- Joins a driving head to two guide blocks that run inside a beam, round a fixed cover.
- Datum: rail seats, z forward, x vertical from the beam's middle, y along travel.
- Blocks: faces at z 16, centres x ±30, M3 threads 4 mm deep on a 25 mm square.
- Beam channel: 94 mm high, up to z 36. Cover: 79 mm high, z 36 to 46, unbroken.
- Head plate: face at z 60, M5 at x ±49, y ±43.
- Belt clamp: M3 at x 5, y ±12, from z 16. Pulley and idler flanges, 24 mm across, reach just past z 16 near both ends of travel; the idler's screw head reaches z 20.75.
- Home switch: senses a steel screw head at x ±41, y 42, the sign depending on the side.
- Buffers strike the ends at y ±50.
- Worst load: a stalled drive pushes up with 500 N at z 170.
- One design for both hands; 240 a year.

The cover is unbroken, so the carriage has to reach round it above and below. I mill it from 6061 plate as a 14 mm base with walls 5.5 mm thick, which pass the cover with 1 mm to spare and end in lugs for the head's M5 screws.

The walls would block the outer block screws. So I cut the middle 40 mm of the length down to 8.5 mm thick, which leaves four lugs, each 30 mm long, and a straight path for the key.

In a stall each lug carries 125 N up, 30 mm from the base, and about 280 N of pull, 5.75 mm off the wall's centre. Together they give about 37 MPa at the wall's root, well within 6061-T6.

Pockets 6 mm deep under both ends clear the pulley and idler. At the idler's end, a 2 mm step carries that clearance further in. A tapped hole on each side takes the home screw, so one part fits either head. All of it is reached from two faces, in two set-ups.

CAD program (FreeCAD, mm):

```python
"""X carriage. A plate on the two blocks, with four lugs that reach out above and below the beam cover."""

import FreeCAD as App
import Part
from FreeCAD import Vector

BOTH = (1, -1)
PITCH = {3: 0.5, 4: 0.7, 5: 0.8, 6: 1.0, 8: 1.25, 12: 1.75}
CLEARANCE = {3: 3.4, 4: 4.5, 5: 5.5, 6: 6.6}
COUNTERBORE = {3: 6.5, 4: 8, 5: 9.5, 6: 11}


def corners(x, y):
    return [(i * x / 2, j * y / 2) for i in BOTH for j in BOTH]


MGN15_HEIGHT = 16
MGN15_HOLES = (25, 25)
MGN15_HOLE_DEPTH = 4
TIP_ROOM = 0.5  # under the screws in the blocks' blind M3 holes

RAIL_GAUGE = 60
TROUGH_W = 28
IDLER_RELIEF = 2
X_RELIEF_END = -18
BELT_CLAMP_BOLTS = [(5, s * 12) for s in BOTH]
X_COVER_H = 79
X_CARRIAGE_L = 100
X_CARRIAGE_TOP = 60
X_RAILS = [s * RAIL_GAUGE / 2 for s in BOTH]
X_FLAG_BOLTS = [(s * 41, 42) for s in BOTH]
HEAD_BOLTS = [(k * 49, i * 43) for i in BOTH for k in BOTH]


def symmetric(*points):
    """An outline from its right half."""
    points = list(points) + [(-x, z) for x, z in reversed(points)]
    y = -X_CARRIAGE_L / 2
    return Part.Face(Part.makePolygon([Vector(x, y, z) for x, z in points + points[:1]]))


def block(x0, x1, y0, y1, z0, z1, radius=0):
    """A box; a radius rounds its upright edges."""
    box = Part.makeBox(x1 - x0, y1 - y0, z1 - z0, Vector(x0, y0, z0))
    if radius:
        upright = [e for e in box.Edges if abs(e.Vertexes[0].Z - e.Vertexes[1].Z) > 0.1]
        box = box.makeFillet(radius, upright)
    return box


def bore(d, z0, z1, points):
    return [Part.makeCylinder(d / 2, z1 - z0, Vector(x, y, z0)) for x, y in points]


def clearance_holes(d, grip, points, sunk=0):
    seat = MGN15_HEIGHT + grip
    holes = bore(CLEARANCE[d], MGN15_HEIGHT, seat, points)
    if sunk:
        holes += bore(COUNTERBORE[d], seat, seat + sunk, points)
    return holes


def tapped_holes(d, length, points):
    """Blind threads from the underside, with the tap drill running on above them."""
    pitch = PITCH[d]
    depth = length + 2 * pitch
    return (bore(d, MGN15_HEIGHT, MGN15_HEIGHT + depth, points)
            + bore(d - pitch, MGN15_HEIGHT, MGN15_HEIGHT + depth + 3 * pitch, points))


def idler_relief(length, end):
    """A shallow pocket under a carriage, open toward the idler"""
    return block(-TROUGH_W / 2, TROUGH_W / 2, -length, end, MGN15_HEIGHT, MGN15_HEIGHT + IDLER_RELIEF, 6)


face = MGN15_HEIGHT + 14
grip = 12 - MGN15_HOLE_DEPTH + TIP_ROOM
screws = [(rail + x, y) for rail in X_RAILS for x, y in corners(*MGN15_HOLES)]

carriage = symmetric(
    (46, MGN15_HEIGHT),
    (46, 46),
    (55, 46),
    (55, X_CARRIAGE_TOP),
    (X_COVER_H / 2 + 1, X_CARRIAGE_TOP),
    (X_COVER_H / 2 + 1, face),
).extrude(Vector(0, X_CARRIAGE_L, 0))

cuts = [block(-55, 55, -20, 20, MGN15_HEIGHT + grip, X_CARRIAGE_TOP)]
for s in BOTH:  # reliefs over pulley and idler
    cuts.append(block(-TROUGH_W / 2, TROUGH_W / 2, s * 43 - 20, s * 43 + 20, MGN15_HEIGHT, MGN15_HEIGHT + 6, 6))
cuts += tapped_holes(4, 6, X_FLAG_BOLTS)
cuts.append(idler_relief(X_CARRIAGE_L, X_RELIEF_END))
cuts += clearance_holes(3, grip, screws)
cuts += clearance_holes(3, 4.5, BELT_CLAMP_BOLTS, sunk=10)
cuts += bore(5, X_CARRIAGE_TOP - 14, X_CARRIAGE_TOP, HEAD_BOLTS)

for tool in cuts:
    carriage = carriage.cut(tool)

result = carriage.removeSplitter()
Part.show(result)
```
